Small belt drives in a machine's arm need a mount for their idler wheel that also sets the belt's tension. It sits on a flat aluminium face, which is the height datum. The belt is 9 mm wide and its middle runs 13.5 mm up. The two strands are 19 mm apart, and the wheel's flanges are 23 mm across.

The wheel turns on a fixed sleeve, 14.5 mm long, with the belt's middle 7.1 mm above the sleeve's foot. An M5 x 20 screw clamps the sleeve from above. In the aluminium there are two M4 threads on the drive's centre line, 25 and 39 mm from the wheel's nominal axis toward the motor, so their screws lie between the strands. The axis must move at least 1.5 mm either way along that line. The belt is set to 25 N, and at the motor's peak it pulls the wheel with up to 100 N. Solvent vapour is about. We use 300 a year.

Belt height and sleeve leave 13.5 - 7.1 = 6.4 mm for the mount, so it is a flat piece of 6.35 mm plate and needs no bend. Stainless 304 stands the vapour and gives the axle a sound thread: the M5 screw has 5.5 mm left after the sleeve, and the plate takes all of it. It is laser cut, then tapped.

The plate is 56 x 17 mm. Two slots, 8.5 x 4.8 mm, lie over the M4 threads and let the axis move by 2.25 mm each way. The plate's top lies 2.6 mm below the belt's edge, and the button heads, 7.6 mm wide, stand free between the strands.

The pull acts about 10 mm above the plate's middle. At a slot 12.2 mm of width is left: 100 N x 10.3 mm / (12.2 x 6.35²/6) = 13 MPa. Strength is no issue; the thickness follows from the belt's height.

CAD program (FreeCAD, mm):

```python
"""Idler bracket."""

import FreeCAD as App
import Part
from FreeCAD import Vector

Z = Vector(0, 0, 1)
TAB = 6.35
IDLER_SLOTS = (25, 39)


def slot(x0, x1, r):
    """Round-ended slot through the plate, from x0 to x1 overall."""
    a, b = x0 + r, x1 - r
    edges = [
        Part.LineSegment(Vector(a, -r, 0), Vector(b, -r, 0)).toShape(),
        Part.Arc(Vector(b, -r, 0), Vector(x1, 0, 0), Vector(b, r, 0)).toShape(),
        Part.LineSegment(Vector(b, r, 0), Vector(a, r, 0)).toShape(),
        Part.Arc(Vector(a, r, 0), Vector(x0, 0, 0), Vector(a, -r, 0)).toShape(),
    ]
    return Part.Face(Part.Wire(edges)).extrude(Z * TAB)


def idler_plate(nose):
    back = -IDLER_SLOTS[1] - 9
    plate = Part.makeBox(nose - back, 17, TAB, Vector(back, -8.5, 0))
    corners = [e for e in plate.Edges if e.BoundBox.ZLength > TAB / 2]
    plate = plate.makeFillet(3, corners)
    plate = plate.cut(Part.makeCylinder(5 / 2, TAB))
    for s in IDLER_SLOTS:  # the belt is tensioned along these slots
        plate = plate.cut(slot(-s - 4.25, -s + 4.25, 2.4))
    return plate


bracket = idler_plate(8)

result = bracket
Part.show(result)
```
